The lid of a jewelry box hangs from its rear wall, which I'd like you to design. It is glued under the lid panel and screwed to two hinges.

Take the middle of the outer face at the lower edge as datum, with x along, y into the lid and z up. The side walls' outer faces meet this one at x = ±89.3, at 135 degrees inside. The lid panel seats at z = 19 and has a shallow raised part whose side is at y = 12.3, down to z = 17. Outside, a mirror strip is bonded on from z = 1 to 16.5, and a frame's lip stands at y = −0.3 above z = 17.

The hinge leaves are 2 mm thick and bear on the lower edge. Four 2.5 x 16 mm countersunk screws go up through them at x = ±46.5 and ±61.5, y = 6, entering 14.3 mm beyond the leaf. With the lid open and pushed back, the hinges together push this edge inwards with 90 N and press on it with 40 N. Yearly need: 3,000.

Four screws in a board edge hold this wall to the hinges, so the edge decides the material's thickness. In 12 mm MDF a 2.5 mm screw on the centre line has 4.75 mm of board on each side, and the wall still clears the panel's raised part by 0.3 mm.

The wall is only 19 mm high. The screws enter it by 14.3 mm, so I drill the pilots 15.5 mm deep from below; that leaves 3.5 mm of solid board under the glue joint with the panel. At 1.8 mm they are about 0.7 of the screw's diameter, to keep the edge from splitting. The 90 N is shared as 23 N of shear a screw, and the other 40 N only presses the leaves and the edge together.

The strip is ripped to height and mitred at 22.5 degrees at both ends, 178.7 mm long outside. The pilots are then drilled in a jig, so that they line up with the hinges.

CAD program (CadQuery, mm):

```python
"""Lid rear wall."""

from math import radians, tan
import cadquery as cq

LENGTH = 260
HEIGHT = 100
CORNER = 39                 # cut off each corner at 45 degrees
MITRE = 22.5
BAND = 10                   # height of the three gold bands
PARTING_Z = 72              # top of the rim
WALL = 12
WALL_INSET = 4              # the bands stand just proud of the glass
HOUSING = 2                 # the walls stand this deep in rim, lid frame and lid panel
FELT = 1
HINGE_X = 54
SCREW_PITCH = 15
PILOT_D = 1.8
LID_PILOT = 15.5
LONG_FACE = LENGTH - 2 * CORNER
FRAME_Z = HEIGHT - BAND
LID_Z = PARTING_Z + FELT
LID_WALL_HEIGHT = FRAME_Z + HOUSING - LID_Z
HINGE_XS = [-HINGE_X, HINGE_X]
SCREW_XS = [x + side * SCREW_PITCH / 2 for x in HINGE_XS for side in (-1, 1)]


def face_length(face, inset):
    return face - 2 * inset * tan(radians(MITRE))


def wall(face, height):
    """A strip with both ends mitred; its outer face is y = 0."""
    outer = face_length(face, WALL_INSET) / 2
    inner = face_length(face, WALL_INSET + WALL) / 2
    return (
        cq.Workplane("XY")
        .polyline([(-outer, 0), (outer, 0), (inner, WALL), (-inner, WALL)])
        .close()
        .extrude(height)
    )


def make_lid_front_wall():
    return wall(LONG_FACE, LID_WALL_HEIGHT)


pilots = (
    cq.Workplane("XY")
    .pushPoints([(x, WALL / 2) for x in SCREW_XS])
    .circle(PILOT_D / 2)
    .extrude(LID_PILOT)
)

result = make_lid_front_wall().cut(pilots)
```
